Between a coil spring and a cross pin in a vacuum clamp, one part must pass on the spring's force and swing with it.

Measured from the pin's axis:
- The pin is 4.76 mm in diameter and passes through a lug 12.4 mm wide, whose round end has a 4.5 mm radius. Its grooved middle, 4.9 mm across, grips the lug; the pin is pressed in through the part.
- Beside the lug there is free room round the pin, to 7.4 mm radius at its mouth and 6.8 mm at the lug's side. Past the lug's end the room is free to 7 mm either side of the spring's line, through the whole swing.
- The spring's end sits 7.2 mm away, square to the spring's line. The spring is 13.5 mm outside and 8.7 mm inside, and must stay centred.
- Two link cheeks pass outside, 16.3 mm apart.
- The force is 200 to 480 N, and the part swings about 36° round the lug.
- It runs without grease in room air, from -15 to 130 °C.

Supply 10,000 a year.

The spring's force has to pass round the end of the lug to both sides of the pin, so the part is a small U. It is pierced, embossed and folded from 1.5 mm lightly temper-rolled 304 strip in a progressive die, which suits 10,000 a year.

Its 15.9 mm width leaves 0.2 mm to each link cheek and 0.25 mm to each side of the lug. The floor's inner face lies 5.7 mm from the pin, 1.2 mm clear of the lug's end. The ears' rounded corners reach 6.2 mm, inside the free room. The floor's edges, 6 mm from the spring's line, stay 1 mm inside the room past the lug.

The 5.2 mm holes let the pin's grooved middle pass and turn freely on its ends; bearing pressure is 240 / (4.76 x 1.5) = 34 MPa. The floor is 12 mm wide. At full load 240 N x 3.7 mm over 4.5 mm³ gives about 200 MPa. Annealed strip yields at 230 MPa or so in a cool room but at only about 150 MPa at 130 °C, so its floor would stay bent. The strip is therefore ordered temper-rolled, with a yield of at least 350 MPa; even if it lost a third of that when hot, as annealed strip does, it would keep about 230 MPa. A boss 1.2 mm high, pressed toward the spring, centres its end.

The model, in OpenSCAD:

```openscad
// Spring saddle.

$fn = 96;

SHEET = 1.5;
BOSS_H = 1.2;
SADDLE_W = 15.9;
SADDLE_DROP = 7.2;
SADDLE_BOSS = 4.4;
SADDLE_EAR = 6;
SADDLE_CORNER = 5.5;
SADDLE_HOLE = 5.2;

eps = 0.01;

module rounded_rectangle(width, height, radius) {
    offset(r = radius) offset(delta = -radius)
        translate([-width / 2, 0]) square([width, height]);
}

// The cheeks seen from the front, with rounded upper corners.
module outline(cheek, drop, ear, corner) {
    hull() {
        translate([-cheek / 2, -drop - eps]) square([cheek, eps]);
        for (side = [1, -1])
            translate([side * (cheek / 2 - corner), ear - corner]) circle(r = corner);
    }
}

// A U of sheet, bent at a radius of one thickness.
module stirrup(width, drop, cheek, ear, corner) {
    intersection() {
        rotate([0, 90, 0])
            linear_extrude(height = 2 * cheek, center = true)
                difference() {
                    translate([0, -drop])
                        rounded_rectangle(width, 4 * drop, 2 * SHEET);
                    translate([0, SHEET - drop])
                        rounded_rectangle(width - 2 * SHEET, 4 * drop, SHEET);
                }
        linear_extrude(height = 2 * width, center = true)
            outline(cheek, drop, ear, corner);
    }
}

// Pressed into a floor, it centres an end of the spring.
module boss(drop, top) {
    translate([0, -drop, 0])
        rotate([90, 0, 0])
            rotate_extrude()
                polygon([
                    [0, -eps],
                    [top / 2 + BOSS_H, -eps],
                    [top / 2 + BOSS_H, 0],
                    [top / 2, BOSS_H],
                    [0, BOSS_H]
                ]);
}

difference() {
    union() {
        stirrup(SADDLE_W, SADDLE_DROP, 2 * SADDLE_EAR, SADDLE_EAR, SADDLE_CORNER);
        boss(SADDLE_DROP, SADDLE_BOSS);
    }
    boss(SADDLE_DROP - SHEET, SADDLE_BOSS);
    cylinder(h = 2 * SADDLE_W, d = SADDLE_HOLE, center = true);
}
```
